- Turned by hand to close and open the jaw of a small knife vice.
- Datum: the jaw's front face, on the screw axis.
- Jaw: blind bore 7 mm in diameter and 13 mm deep; the screw pushes on its bottom. An M4 set screw crosses the bore 7 mm in, its point 2.4 mm from the axis, and must catch the screw for the return.
- Vice wall: M8 thread through 23 mm. With the jaw open the wall begins at the datum; with it closed, 12 mm in front of it.
- A second knob, 34 mm in diameter, sits 44 mm below the axis.
- Finger torque up to 1 N·m.
- Damp blades, abrasive dust, used at every test.
- 120 a year.

One turned piece does the pushing, the pulling and the gripping. At 1 N·m an M8 thread gives about 1 / (0.2 x 0.008) = 625 N, in round figures 600 N.

The tip is 6.4 mm in diameter and 13 mm long, so it bottoms in the jaw's bore. A groove 4.6 mm in diameter and 4.4 mm wide, centred 7 mm in, takes the M4 set screw with play and lets it pull. The groove is the weakest section: 600 N on 16.6 mm² is 36 MPa.

The M8 shank runs to 44 mm. With the jaw closed the wall's front is at 35 mm, so the hub never lands on it. The knurled knob is 32 mm in diameter and 16 mm thick, and stays 11 mm clear of the knob below.

I choose 303 stainless bar: it turns easily, and passivating adds no thickness to the thread. Thread, knob and knurl come from one chucking.

The part in OpenSCAD (millimetres):

```openscad
// Thumb screw. M8; its tip pushes the jaw, and a set screw in its groove draws the jaw back. The knob's knurl is not drawn.

$fn = 96;

JAW_PIN_Y = 7;
THUMB_D = 32;
THUMB_T = 16;
THUMB_HUB = [14, 6];
THUMB_L = 44;
SPIGOT = [6.4, 13];
SPIGOT_GROOVE = [4.6, 4.4];

tip = SPIGOT[0] / 2;
groove = SPIGOT_GROOVE;
hub = THUMB_HUB;
knob = THUMB_L + hub[1];
eps = 0.01;

module screw() {
    rotate_extrude()
        polygon([
            [0, -SPIGOT[1]], [tip - 0.5, -SPIGOT[1]], [tip, 0.5 - SPIGOT[1]], [tip, 1], [4, 2], [4, THUMB_L],
            [hub[0] / 2, THUMB_L], [hub[0] / 2, knob],
            [THUMB_D / 2 - 1, knob], [THUMB_D / 2, knob + 1], [THUMB_D / 2, knob + THUMB_T - 1.5],
            [THUMB_D / 2 - 1.5, knob + THUMB_T], [0, knob + THUMB_T]
        ]);
}

module groove_ring() {
    translate([0, 0, -JAW_PIN_Y - groove[1] / 2])
        difference() {
            cylinder(r = tip + 1, h = groove[1]);
            translate([0, 0, -eps])
                cylinder(d = groove[0], h = groove[1] + 2 * eps);
        }
}

difference() {
    screw();
    groove_ring();
}
```
